Oil enters the pump of a 700 bar hand tool through this piece, which also gives the inlet's 4 mm check ball its seat. It goes into a drilling that is tapped M8 for 11.7 mm, then narrows to 5 mm and ends 16.5 mm below the face. A spring 3.25 mm in diameter stands on that floor, 6 mm long as fitted, and pushes the ball outward, so that the ball's centre lies 9 mm below the face. The ball must not wander off sideways when the oil lifts it. A copper washer, 8.2 x 11.4 x 1 mm, seals on the face, and a round strainer, 7 x 1 mm, covers the oil's way in. On each pump stroke the full pressure acts from inside, out to the washer's bore. The yearly need is 4,000.

Full pressure over the washer's 8.2 mm bore pushes the piece out with 3.7 kN. It is therefore a hollow M8 screw in 42CrMo4, not free-cutting steel. At the relief under the head, 6.4 mm outside and 2.5 mm inside, that gives at most 136 MPa on top of the tightening.

The ball seats on the sharp edge of the 2.5 mm drilling. The edge lies 8.5 mm under the head; with the 1 mm washer that is 7.5 mm below the face, where the ball needs it. The screw runs on 3 mm past the edge as a cage of 4.6 mm bore, which keeps the ball within 0.3 mm of centre.

It is turned from 11.1 mm hexagon bar, so the 5 mm head needs no milling. A pocket of 6.91 mm in the head holds the strainer by a press fit, with a 5.5 mm chamber behind it so that most of the mesh can pass oil.

The part in CadQuery (millimetres):

```python
"""Inlet seat, head up, with z = 0 at the underside of the head: the face that the washer seals on is at z = -1.

RECESS_Z (that face) and INLET_BALL_Z are heights in the tool's body instead; INLET's depths run down from the face.
"""

from math import cos, radians, sqrt, tan
import cadquery as cq

RECESS_Z = 97
PORT_D, VALVE_BALL = 2.5, 4
VALVE_THREAD = 8
INLET = [(VALVE_THREAD, 11.7), (6.8, 13.7), (5, 16.5), (PORT_D, 19)]
VALVE_SPRING = (0.25, 3.25, 8, 6.6, 6)
SEAT_HEX, SEAT_HEAD, WASHER_T, STRAINER = 11.112, 5, 1, (7, 1)
SEAT_CAGE = (4.6, 3)  # keeps the ball over its seat
SEAT_RELIEF, STRAINER_POCKET = (6.4, -2.7, 2), [(6.91, STRAINER[1]), (5.5, STRAINER[1] + 2)]


def spun(points):
    """The solid that an outline sweeps about z."""
    half = [(0, points[0][1]), *[(d / 2, z) for d, z in points], (0, points[-1][1])]
    return cq.Workplane("XZ").polyline(half).close().revolve(360, (0, 0, 0), (0, 1, 0))


def groove(d, z, width):
    return cq.Workplane("XY", origin=(0, 0, z)).circle(d / 2 + 6).circle(d / 2).extrude(width)


def hexagon(flats, z, height):
    return cq.Workplane("XY", origin=(0, 0, z)).polygon(6, flats / cos(radians(30))).extrude(height)


def crown(flats, z, height):
    """The turned outline of a hexagon head with a 30 degree chamfer."""
    return [(1.2 * flats, z), (1.2 * flats, z + height - 0.12 * flats * tan(radians(30))), (0.96 * flats, z + height)]


def sunk(ball, hole):
    """From the rim of a hole to the centre of a ball that sits on it."""
    return sqrt(ball ** 2 - hole ** 2) / 2


VALVE_CUP = sunk(VALVE_BALL, VALVE_SPRING[1] - 2 * VALVE_SPRING[0])
INLET_BALL_Z = RECESS_Z - INLET[2][1] + VALVE_SPRING[4] + VALVE_CUP
SEAT_L = RECESS_Z + WASHER_T - INLET_BALL_Z - sunk(VALVE_BALL, PORT_D) + SEAT_CAGE[1]
SEAT = [(6.4, -SEAT_L), (VALVE_THREAD, 0.8 - SEAT_L), (VALVE_THREAD, 0)]

part = (
    spun(SEAT + crown(SEAT_HEX, 0, SEAT_HEAD))
    .cut(groove(*SEAT_RELIEF))
    .intersect(hexagon(SEAT_HEX, -SEAT_L, 30))
)
for d, depth in STRAINER_POCKET:
    part = part.faces(">Z").workplane(origin=(0, 0, SEAT_HEAD)).cboreHole(PORT_D, d, depth)
part = part.faces("<Z").workplane(origin=(0, 0, -SEAT_L)).hole(*SEAT_CAGE)

result = part
```
